The fingers pull this handle of one-handed pruning shears with 300 N, 100 mm from the pivot, from which all positions are given in mm (x, y, z; y to the tips, z to the front, jaws closed). It carries a blade's 4 mm tang, in front of z = 0 and reaching y = -43.5, with M4 threads at (11.3, -18.3) and (13, -28.5) for 8 mm screws; a spring end, 6.4 mm outside and 5.6 mm bore, at (8.5, -36.3), leaning up to 20°; a 7 mm bumper seated at (1.5, -25.4), with a stem 3.4 mm long and 4.1 mm over its barbs, taking 1,100 N; and a rubber grip on the outer side from y = -40 to -122. At 40° open it must stop on the hook's back, a 50 mm arc about (-26.3, 27) behind z = 0, and a 3 mm latch arm hooks over its end near (24, -131) and must stay untouched in a 2° squeeze; 100,000 a year, outdoors.

A380, pressure die-cast and painted, gives all these seats without machining. Two slides do it: one for the inner side, one for the tang's slot.

The slot opens towards the tips, so the front face stays closed over the tang. It has 0.15 mm of play and is turned 0.6° to bring the loaded walls into contact. The screws come from behind through a 4 mm seat.

A pad behind z = 0 has the curve of the hook's back at 40° and meets it along that curve. The bumper sits on a spot face over a 3.8 mm blind hole that grips its barbs. The spring seat flares from 9 to 13 mm round a conical peg.

The end is a toe for the latch to catch, with a groove on its inner side, 5.6 mm wide and narrowing to 5.2, where the arm passes in a squeeze. I estimate 85 MPa in the arm against a yield of 160, to be tested.

CAD program (CadQuery, mm):

```python
"""Right handle."""

from math import cos, radians, sin, tan
import cadquery as cq

STEEL_T = 4
BLADE_TANG = [(6.3, -18.8, 4), (10, -32, 20), (10.6, -43.5, 2.5), (16.6, -43.5, 2.5), (17.5, -13.5, 3)]
BACK_AT = (-26.3, 27)
BACK_R = 50
TANG_PLAY, POCKET_DRAFT = 0.15, 1.5
BLADE_SEATING = ((13, -31), -0.6)
BLADE_SCREWS = [(11.3, -18.3), (13, -28.5)]
SCREW_SEAT, SCREW_HOLE_D, COUNTERBORE_D = 4, 4.5, 8.4
HANDLE_HALF = 7
EDGE_ROUND = [(0, 0), (0.3, 0.07), (0.58, 0.18), (0.8, 0.37), (0.94, 0.67), (1, 1)]  # shares of height and of the move
DRAFT = 3
RIGHT_HANDLE = [
    (0.5, -15.4, 1.2, 1, -0.8), (1.9, -42.5, 15, 1.3, 0), (9, -68, 100, 3.2, 0), (10.1, -108, 70, 3, 0.5),
    (20, -135, 1, 1, 1.5), (24.6, -133.3, 1, -1.2, 0.5), (20.9, -122.2, 0.6, -1.3, -0.5), (19, -121.6, 1, -0.8, -0.8),
    (15.7, -111, 30, -0.9, 0), (19.9, -67, 200, -1, 0), (18.5, -42, 3, -1, 0.5), (21, -40.2, 0.6, -1.8, 0.1),
    (19.5, -27, 12, -2, 0), (24.4, -19, 1.5, -1.7, 0.4), (24.4, -17, 1.2, -1.7, -0.4), (17.8, -9.7, 2, -0.4, -1)]  # a land on the spur takes the gate
RIGHT_GRIP = [
    (21.8, -40, 0.6, -2, -0.5), (16.5, -40.5, 0.5, 0.2, -0.2), (17, -67, 20, 0.2, 0), (14.3, -110, 20, 0.2, 0),
    (18, -122.3, 0.5, 0.2, 0.2), (21.8, -122.5, 0.8, -2, 0.4), (19.6, -111, 35, -2.8, 0), (24.3, -65, 180, -3.4, 0)]
RIB = [(0, 0.4), (2.6, 0.47)]  # the rib under a grip: height, and share of the grip's move
RIB_GROOVE = [(1.8, 0.9), (3, 0.84)]  # along both its faces: it leaves a bead that keys the rubber from end to end
CORE_REACH = 45  # length of a slide's fingers
RIGHT_CORES = [(15.3, -72, 49, 7.5)]
SLOT_LIP = (-2, -15, 1)
SLOT_ROOF, ROOF_ANGLE = 4.2, 2  # leaves 0.6 over the tips of the blade's screws
STOP_AT, STOP_ANGLE, STOP_L, STOP_H = (11.2, -11), 18, 7, 5  # pad that ends the opening against the hook's back
EJECTOR_MARKS, MARK_D, MARK_DEPTH = [(11.3, -24), (15, -92)], 3, 0.2
SPRING_Y = -36.3
SPRING_SEAT = 8.5
SEAT_FLOOR_D, SEAT_MOUTH_D, SEAT_DEPTH = 9, 13, 5.5  # flared, as the open spring leans 20 degrees in each seat
PEG_ROOT_D, PEG_TIP_D, PEG_L = 4.6, 2.2, 3  # short and conical, so that the spring rocks freely on it
SWELL_R, SWELL_X, SWELL_MOUTH = 8.4, 4.2, 2.3
BUMPER_AT = (1.5, -25.4)
BUMPER_D = 7
STEM_L = 3.4
STEM_HOLE_D = 3.8
RIVET_AT = (1.4, -131.1)
TOE_GROOVE, TOE_GROOVE_W = [(15, 4.9), (24.4, -3.6)], 6.4  # in a squeeze the latch's back passes along this floor in the toe, untouched
OPENING = 40


def polar(centre, radius, angle):
    return centre[0] + radius * cos(radians(angle)), centre[1] + radius * sin(radians(angle))


def outline(corners, share=0, origin=(0, 0, 0)):
    """A closed wire with rounded corners, each moved by that share of its dx, dy."""
    points = [cq.Vector(*c[:2]) + cq.Vector(*(c[3:] or (0, 0))) * share for c in corners]
    rim = cq.Workplane("XY", origin=origin)
    for i, point in enumerate(points):
        radius = corners[i][2]
        to_last = (points[i - 1] - point).normalized()
        to_next = (points[(i + 1) % len(points)] - point).normalized()
        half = to_last.getAngle(to_next) / 2
        start = point + to_last * (radius / tan(half))
        rim = rim.lineTo(start.x, start.y) if i else rim.moveTo(start.x, start.y)
        if radius:
            middle = point + (to_last + to_next).normalized() * (radius / sin(half) - radius)
            end = point + to_next * (radius / tan(half))
            rim = rim.threePointArc((middle.x, middle.y), (end.x, end.y))
    return rim.close()


def rounded_slab(corners, levels):
    """A body on both sides of z = 0, lofted through the levels (z, share)."""
    half = cq.Solid.makeLoft([outline(corners, share, (0, 0, z)).val() for z, share in levels])
    return cq.Workplane(obj=half).mirror("XY", union=True)


def edge_round(half):
    return [(half * height, share) for height, share in EDGE_ROUND]


def spring_peg():
    return cq.Workplane(obj=cq.Solid.makeCone(
        PEG_ROOT_D / 2, PEG_TIP_D / 2, PEG_L, cq.Vector(SPRING_SEAT, SPRING_Y, 0), cq.Vector(-1, 0, 0)))


def handle_body(corners, grip):
    """The beaded rib for the grip, the arm and the swelling over the spring."""
    swelling = (
        cq.Sketch()
        .push([(SWELL_X, 0)]).circle(SWELL_R).reset()
        .polygon([(SWELL_MOUTH, 0), (20, 0), (20, 10), (SWELL_MOUTH + 0.7, 10), (SWELL_MOUTH, 0)], mode="i")
        .reset().vertices(">Y").fillet(0.8).reset()
    )
    swell = cq.Workplane("XZ", origin=(0, SPRING_Y, 0)).placeSketch(swelling).revolve(360, (0, 0, 0), (1, 0, 0))
    return (
        rounded_slab(grip, RIB)
        .cut(rounded_slab(grip, RIB_GROOVE))
        .union(rounded_slab(corners, edge_round(HANDLE_HALF)))
        .union(swell)
    )


def screw_pin(x, y):
    """Cored counterbore and hole for a tang screw, from the back to z = 0."""
    slope = tan(radians(DRAFT))
    return (
        cq.Workplane("XZ", origin=(x, y, 0))
        .polyline([(0, 0), (SCREW_HOLE_D / 2, 0), (SCREW_HOLE_D / 2 + SCREW_SEAT * slope, -SCREW_SEAT), (COUNTERBORE_D / 2, -SCREW_SEAT),
                   (COUNTERBORE_D / 2 + (SWELL_R - SCREW_SEAT) * slope, -SWELL_R), (0, -SWELL_R)])
        .close()
        .revolve(360, (0, 0, 0), (0, 1, 0))
    )


def core_finger(x, y, length, height):
    """A drafted pocket in the handle's inner side, its floor at x, y."""
    grow = CORE_REACH * tan(radians(DRAFT))
    mouth = cq.Sketch().rect(length + 2 * grow, height + 2 * grow).vertices().fillet(0.35 * height + grow).reset()
    return (
        cq.Workplane("YZ", origin=(x - CORE_REACH, y, 0))
        .placeSketch(mouth)
        .extrude(CORE_REACH, taper=DRAFT)
        .faces(">X").edges().fillet(0.25 * height)
    )


def inner_cores(cores):
    """The spring's flared seat, and the pockets that keep the walls of the arm even."""
    floor, mouth = SEAT_FLOOR_D / 2, SEAT_MOUTH_D / 2
    profile = [(0, 0, 0), (0, floor, 1), (-SEAT_DEPTH, mouth, 0),
               (-CORE_REACH, mouth + (CORE_REACH - SEAT_DEPTH) * tan(radians(DRAFT)), 0), (-CORE_REACH, 0, 0)]
    fingers = (
        outline(profile, origin=(SPRING_SEAT, SPRING_Y, 0))
        .revolve(360, (0, 0, 0), (1, 0, 0))
        .cut(spring_peg())
    )
    for core in cores:
        fingers = fingers.union(core_finger(*core))
    return fingers


def toe_groove():
    """A drafted slot in the handle's inner side. Its floor joins two points, given from the rivet, where it has that width."""
    top, bottom = ((RIVET_AT[0] + x, RIVET_AT[1] + y) for x, y in TOE_GROOVE)
    above = (
        cq.Workplane("XY", origin=(*RIVET_AT, TOE_GROOVE_W / 2))
        .transformed(rotate=(0, POCKET_DRAFT, 0))
        .box(200, 200, 20, centered=(True, True, False))
    )
    return (
        cq.Workplane("XY")
        .polyline([top, bottom, polar(bottom, -CORE_REACH, DRAFT), polar(top, -CORE_REACH, -DRAFT)])
        .close()
        .extrude(TOE_GROOVE_W)
        .cut(above)
        .mirror("XY", union=True)
    )


def right_body():
    """The right casting as the two die halves form it."""
    # the stop's face has the curve of the hook's back at full opening
    hook_back = cq.Location((0, 0, 0), (0, 0, 1), -OPENING) * cq.Location((*BACK_AT, 0))
    stop = (
        cq.Sketch()
        .push([STOP_AT]).rect(STOP_L, 4, angle=STOP_ANGLE).reset()
        .vertices().fillet(1).reset()
        .push([hook_back]).circle(BACK_R, mode="s").reset()
    )
    body = handle_body(RIGHT_HANDLE, RIGHT_GRIP).union(
        cq.Workplane("XY").placeSketch(stop).extrude(-STOP_H, taper=POCKET_DRAFT + 1))
    for x, y in BLADE_SCREWS:
        body = body.cut(screw_pin(x, y))
    for x, y in EJECTOR_MARKS:
        body = body.cut(cq.Workplane(obj=cq.Solid.makeCone(
            MARK_D / 2 - MARK_DEPTH, MARK_D / 2 + MARK_DEPTH, 2 * MARK_DEPTH, cq.Vector(x, y, HANDLE_HALF - MARK_DEPTH))))
    return body


def tang_slot():
    """The slot for the blade's tang: it seats on z = 0, and its roof has the draft."""
    mouth = [(*polar(BLADE_TANG[-1], CORE_REACH, 90 - DRAFT), 1), (*polar(SLOT_LIP, CORE_REACH, 90 + DRAFT), 1), SLOT_LIP]
    centre, angle = BLADE_SEATING
    above = (
        cq.Workplane("XY", origin=(*BLADE_TANG[2][:2], SLOT_ROOF))
        .transformed(rotate=(ROOF_ANGLE, 0, 0))
        .box(200, 200, 20, centered=(True, True, False))
    )
    return (
        outline([*mouth, *BLADE_TANG[:-1], (*BLADE_TANG[-1][:2], 30)])
        .offset2D(TANG_PLAY)
        .extrude(2 * STEEL_T)
        .rotate((*centre, 0), (*centre, 1), angle)
        .cut(above)
    )


def bumper_seat():
    """Spot face and blind hole for the bumper."""
    hole, spot, slope = STEM_HOLE_D / 2, BUMPER_D / 2 + 0.3, tan(radians(DRAFT))
    depth = STEM_L + 0.8
    return (
        cq.Workplane("XY", origin=(*BUMPER_AT, 0))
        .polyline([(depth, 0), (depth, hole - depth * slope), (0, hole), (0, spot), (-CORE_REACH, spot + CORE_REACH * slope), (-CORE_REACH, 0)])
        .close()
        .revolve(360, (0, 0, 0), (1, 0, 0))
    )


result = (
    right_body()
    .cut(inner_cores(RIGHT_CORES))
    .cut(bumper_seat())
    .cut(tang_slot())
    .cut(toe_groove())
)
```
